A spray pump is to turn at 1,000 rpm from a motor that runs at 3,000 rpm. The pump already has a V-belt pulley of 150 mm datum diameter for a narrow SPZ/XPZ belt. The belt is a cogged XPZ 710. Design the pulley for the motor.

- Datum: the belt's middle plane; outward is positive.
- The motor shaft is 18.94 mm in diameter and ends at +10 mm. Its 6 mm wide key runs from −22 to +10 mm and stands 2.5 mm above the shaft.
- The motor's case ends at −44 mm, and a belt guard stands at +22 mm.
- Torque is 3.5 N m, at most 7 N m.
- The pulley must be adjustable along the shaft, to line up with the belt.
- Damp bay with spray mist.
- 300 a year.

The speeds ask for 3:1, so the datum diameter is 150 / 3 = 50 mm. Only the cogged XPZ belt bends this tightly; a plain SPZ belt needs 63 mm and must not be fitted as a spare. The rim becomes 54 mm. At this size the SPZ groove has an angle of 34 degrees; it is 11 mm deep in an 18 mm wide rim.

At 7 N m the belt's net pull is 7 / 0.025 = 280 N, which is light work for aluminium 6061-T6. It turns quickly and adds little mass to the shaft.

The bore is 19 mm, a sliding fit, with a broached 6 mm keyway. Between the keyway's corners and the groove bottom, 3.3 mm of metal remains. There is no room for a set screw under the groove, so a 40 mm hub extends 14 mm toward the motor. It ends at −23 mm, 21 mm clear of the case. An M6 set screw opposite the key holds the pulley wherever the belt runs true.

The model, in CadQuery:

```python
"""Motor pulley."""

import cadquery as cq

PULLEY_D = (50, 150)
PULLEY_BORES = (19, 20)
PULLEY_HUB_D, PULLEY_HUB_L, PULLEY_W = 40, 14, 18
GROOVES = (4.85, 1.5, 11), (4.95, 1.15, 11)  # SPZ grooves of ISO 4183, 34 degrees on the motor's pulley and 38 on the pump's: half widths and depth
k = 0

r, half, (top, root, deep), shaft = PULLEY_D[k] / 2 + 2, PULLEY_W / 2, GROOVES[k], PULLEY_BORES[k] / 2
end = -half - PULLEY_HUB_L

profile = [
    (shaft, end),
    (PULLEY_HUB_D / 2, end),
    (PULLEY_HUB_D / 2, -half),
    (r, -half),
    (r, -top),
    (r - deep, -root),
    (r - deep, root),
    (r, top),
    (r, half),
    (shaft, half),
]

keyway = cq.Workplane("XY", origin=(0, 0, end)).box(
    shaft + 2.8, 6, half - end, centered=(False, True, False)
)
screw_hole = (
    cq.Workplane("YZ", origin=(0, 0, end + PULLEY_HUB_L / 2))
    .circle(6 / 2)
    .extrude(-PULLEY_HUB_D)
)

result = (
    cq.Workplane("XZ")
    .polyline(profile)
    .close()
    .revolve(360, (0, 0, 0), (0, 1, 0))
    .cut(keyway)
    .cut(screw_hole)
)
```
